Under the base of a press, this piece stops the column from being pulled up out of its socket by 14.1 kN, and from turning when the swinging head hits its stop (about 115 Nm). The column's end, 80 mm outside and 54 mm inside, lies flush with the base's underside; that plane and the column's axis are the datum. The column has four M8 threads on R33.5 at 45° and every 90° on, and a 4 mm dowel on R33.5 at 0°; the base has M8 threads on R50 at 45° and 135°, a 4 mm dowel on R50 at 90°, and a faced seat 124 mm across. A cable bush for a 24 mm hole sits on the axis, and a cable clip needs an M4 thread at x -46, y 13. There are 26 mm of height below the plane for everything, and 300 are needed a year.

A flat disc does both jobs. I laser cut it from 10 mm S355, 120 mm across so that it stays inside the faced seat, then drill the screw and dowel holes, because a laser edge is too rough to locate a dowel.

The column pulls on R33.5 and the base bears from R40, a lever of 6.5 mm. Spread round the R40 circle that is 14,070 x 6.5 / 251 = 364 N·mm per mm, and 6 x 364 / 10² = 22 MPa in the disc.

Only the two dowels locate the disc, so, leaving out the screws' grip, the stop's knock runs straight from one dowel to the other, on a line that passes 33.5 x 50 / 60.2 = 27.8 mm from the column's axis. That puts 115 / 0.0278 = 4.1 kN on each dowel, which bears on the disc at 4,130 / (4 x 10) = 103 MPa, well under the steel's yield of 355. The dowel holes are 4.1 mm, so the disc slips over dowels already pressed into column and base. Tumbling takes off the burrs, and zinc plating keeps off rust.

CAD program (FreeCAD, mm):

```python
"""Column washer. z = 0 is its lower face; the upper one, at z = 10, lies against the column's end and the base."""

import math
import FreeCAD as App
import Part
from FreeCAD import Vector

CLEAR = {3: 3.4, 4: 4.5, 5: 5.5, 6: 6.6, 8: 9, 10: 11}
WASHER_D, WASHER_T, WIRE_HOLE, FOOT_CLIP = 120, 10, 24, (-46, 13)
COLUMN_SCREW_R = 33.5
WASHER_SCREW_R = 50
DOWEL_HOLE = 4.1


def polar(r, degrees):
    return r * math.cos(math.radians(degrees)), r * math.sin(math.radians(degrees))


COLUMN_SCREWS = [polar(COLUMN_SCREW_R, 45 + 90 * i) for i in range(4)]
WASHER_SCREWS = [polar(WASHER_SCREW_R, a) for a in (45, 135)]
BASE_DOWEL, COLUMN_DOWEL = (0, WASHER_SCREW_R), (COLUMN_SCREW_R, 0)

WASHER_HOLES = (
    (COLUMN_SCREWS + WASHER_SCREWS, CLEAR[8]),
    ([BASE_DOWEL, COLUMN_DOWEL], DOWEL_HOLE),
    ([FOOT_CLIP], 4),  # M4, for a cable clip
)

washer = Part.makeCylinder(WASHER_D / 2, WASHER_T)
holes = [Part.makeCylinder(WIRE_HOLE / 2, WASHER_T + 2, Vector(0, 0, -1))]
for points, d in WASHER_HOLES:
    for x, y in points:
        holes.append(Part.makeCylinder(d / 2, WASHER_T + 2, Vector(x, y, -1)))
washer = washer.cut(holes)

result = washer
Part.show(result)
```
